- Driven end of the brush roller in a robot vacuum cleaner. It takes torque from a socket, passes it to the roller's shaft and keeps the brush strips from sliding out.
- Datum: the end face of the roller's core; distances run outward.
- Core: 20 mm across, with four T-slots whose heads reach 7.1 mm from the axis and whose stems open at its surface.
- Shaft: 4 mm square stainless bar, ends at 9 mm.
- Socket: mouth at 2.4 mm, flared down to 5.9 mm, then about 6.5 mm square tapering to 6.35 mm at its floor at 11.8 mm; corner radii 0.7 mm.
- The roller is tilted out of the socket by hand for cleaning.
- 1,100 rpm, 0.11 N m when jammed.
- Hair, grit, damp.
- 50,000 a year.

The torque enters on a square and leaves on a smaller one, so I nest them. An outer 6.25 mm square fits the socket, and the steel shaft runs through it almost to the tip. The wall between them is only about 1 mm, but the bar inside backs it up.

PA6 is tough enough for the knocks of being pushed back in by hand. The outer corners have a 0.9 mm radius, more than the socket's 0.7, so they don't bind.

A flange 22 mm across covers the whole core and closes all four slots. It is 2 mm thick, which leaves 0.4 mm to the socket's mouth. The square stands 7.3 mm out of it, past the flare.

The bore grips the shaft at 3.92 mm over its inner 2.8 mm. Beyond that it opens to 4.15 mm, so the press force stays moderate.

CAD program (FreeCAD, mm):

```python
"""Roller disc."""

import math

import FreeCAD as App
import Part
from FreeCAD import Vector

THIN = 2
DRAFT = 0.6
CORE_R = 10
SQUARE = 4
DRIVE_SQUARE = 6.25
DRIVE_LENGTH = 7.3


def centred(w, z, r=0):
    """A square wire around the z axis, with corners rounded by r."""
    c = w / 2 - r
    corners = [Vector(c, c, z), Vector(-c, c, z), Vector(-c, -c, z), Vector(c, -c, z)]
    if not r:
        return Part.makePolygon(corners + corners[:1])
    arcs = []
    for i, corner in enumerate(corners):
        angles = [math.radians(90 * i + a) for a in (0, 45, 90)]
        arcs.append([corner + Vector(r * math.cos(a), r * math.sin(a), 0) for a in angles])
    edges = []
    for i, points in enumerate(arcs):
        edges.append(Part.Arc(*points).toShape())
        edges.append(Part.LineSegment(points[2], arcs[(i + 1) % 4][0]).toShape())
    return Part.Wire(edges)


def prism(w, z0, z1, draft=DRAFT, r=0):
    """The square extruded from z0 to z1, narrowing toward z1 by the draft."""
    d = abs(z1 - z0) * math.tan(math.radians(draft))
    end = centred(w - 2 * d, z1, r - d if r else 0)
    return Part.makeLoft([centred(w, z0, r), end], True, True)


length = DRIVE_LENGTH
stub = prism(DRIVE_SQUARE, THIN, THIN + length, r=0.9)

p = Part.makeCylinder(CORE_R + 1, THIN).fuse(stub).removeSplitter()
p = p.cut(prism(SQUARE + 0.15, THIN + length, THIN + 0.8, 0.8))

hole = SQUARE - 0.08
p = p.cut(Part.makeBox(hole, hole, THIN + 0.8, Vector(-hole / 2, -hole / 2, 0)))

result = p.removeSplitter()
Part.show(result)
```
